Two upright rods keep the pusher of a hand-operated vegetable slicer on a straight line; 6,000 are needed a year. Heights are from the frame's underside: the rod stands in an 11.5 mm reamed hole through the 45 mm high frame, which has a 3 mm cross hole at 20, and a rubber stop ring lies round the rod on the frame's top. The pusher's acetal bushes, of 12 mm bore that may close by 0.05 mm when pressed in, slide between 50 and 290 and must come off over the top for daily washing, and the worst cut bends each rod most with a sideways push of 200 N at 115.

The sideways push acts 70 mm above the frame, so the rod is a cantilever. At its 11.53 mm foot it sees 200 x 70 / 150 mm³ = 93 MPa, well within 304 stainless, which also stands the washing. I turn it from bright bar and grind it.

The running part is ground to 11.9 mm, because the bush's bore closes a little and a tight one would bind. The foot is 0.03 mm over its hole for a press fit, with a 1 mm chamfer to start it. The step between the two diameters stops on the frame's top and sets the height.

A 3 mm pin secures the foot. Its hole is drilled through the frame's own hole once the rod is home, since holes drilled beforehand might not line up.

At 321 mm the rod reaches 31 mm past the highest bush. Its tip has a 5 mm radius, so the pusher finds its way back on.

The part in OpenSCAD (millimetres):

```openscad
// Guide rod.

$fn = 96;

FRAME_H = 45;
ROD_BORE = 12;
ROD_PLAY = 0.1;
ROD_L = 321;
ROD_D = ROD_BORE - ROD_PLAY;
ROD_SEAT = 11.5;
ROD_PRESS = 0.03;  // the rod's foot is pressed into the frame up to its shoulder
ROD_FOOT_D = ROD_SEAT + ROD_PRESS;
ROD_TIP_R = 5;
ROD_CHAMFER = 1;
ROD_PIN_Z = 20;
ROD_PIN_D = 3;

// A hole along X.
module cross_hole(y, z, d, x0 = -100, x1 = 100) {
    translate([x0, y, z])
        rotate([0, 90, 0])
            cylinder(d = d, h = x1 - x0);
}

// Half section of the rod: chamfered foot, shoulder and rounded tip.
module rod_profile() {
    tip_steps = $fn / 4;
    polygon(concat(
        [
            [0, 0],
            [ROD_FOOT_D / 2 - ROD_CHAMFER, 0],
            [ROD_FOOT_D / 2, ROD_CHAMFER],
            [ROD_FOOT_D / 2, FRAME_H],
            [ROD_D / 2, FRAME_H]
        ],
        [
            for (i = [0 : tip_steps])
                let (a = 90 * i / tip_steps)
                [
                    ROD_D / 2 - ROD_TIP_R + ROD_TIP_R * cos(a),
                    ROD_L - ROD_TIP_R + ROD_TIP_R * sin(a)
                ]
        ],
        [[0, ROD_L]]
    ));
}

difference() {
    rotate_extrude()
        rod_profile();
    cross_hole(0, ROD_PIN_Z, ROD_PIN_D);
}
```
